A long feed rod runs openly along the front of a machine bed and is joined to a short shaft at each end. Design one joint to serve both places.
- Rod and shafts: 28 mm bright steel, in line, with a gap of 2 mm between their ends. All may be cross-drilled.
- Torque: 8 N m, and 20 N m when the motor starts; both directions.
- The joint must also hold the rod endways.
- At one end the rod's face stands 44 mm from a fixed box. The rod may float 1 mm toward that box and no more.
- Room: 35 mm of radius.
- Operators work beside it, so nothing may stick out that could catch a sleeve.
- Cutting oil and chips.
- 120 a year, two to a machine.

A plain tube with two cross pins does all of this: it turns, it pulls, and it comes apart with a punch. A keyed coupling would need set screws to hold the rod endways.

I turn it from C45 bar, 42 mm outside and 28 inside. The pins are 6 x 40 mm, so they end inside the surface, and the outer edges are chamfered 1.5 mm. Nothing can snag.

At starting each pin carries 20 / 0.028 = 714 N on each side, or 25 MPa in shear.

The length does a second job. At 86 mm the sleeve reaches 43 mm from its middle, which leaves 1 mm to the box. For this its middle must lie at the rod's face there, so the rod is drilled 25 mm from its end and the shaft 23 mm; centred on the gap, the sleeve would touch the box. Its end face is therefore the stop for the rod's float, and no collar is needed.

The pin holes are 25 mm from the middle. That leaves 15 mm of sleeve beyond each hole and at least 20 mm of rod or shaft. They are reamed in a jig, so any sleeve fits either joint.

The model, in CadQuery:

```python
"""Rod sleeve."""

import cadquery as cq

LEAD_IN = 0.5
SEAT = 28
PIN_D = 6
ROD_SLEEVE_L = 86
ROD_PIN = 25

sleeve = (
    cq.Workplane("XY")
    .circle(42 / 2)
    .extrude(ROD_SLEEVE_L / 2, both=True)
    .faces("<Z or >Z")
    .edges()
    .chamfer(1.5)
)

# A bore on z with a lead-in at each end.
sleeve = (
    sleeve.faces(">Z")
    .workplane()
    .hole(SEAT)
    .faces("<Z or >Z")
    .edges(cq.selectors.RadiusNthSelector(0))
    .chamfer(LEAD_IN)
)

pin_holes = (
    cq.Workplane("YZ")
    .pushPoints([(0, -ROD_PIN), (0, ROD_PIN)])
    .circle(PIN_D / 2)
    .extrude(60, both=True)
)

result = sleeve.cut(pin_holes)
```
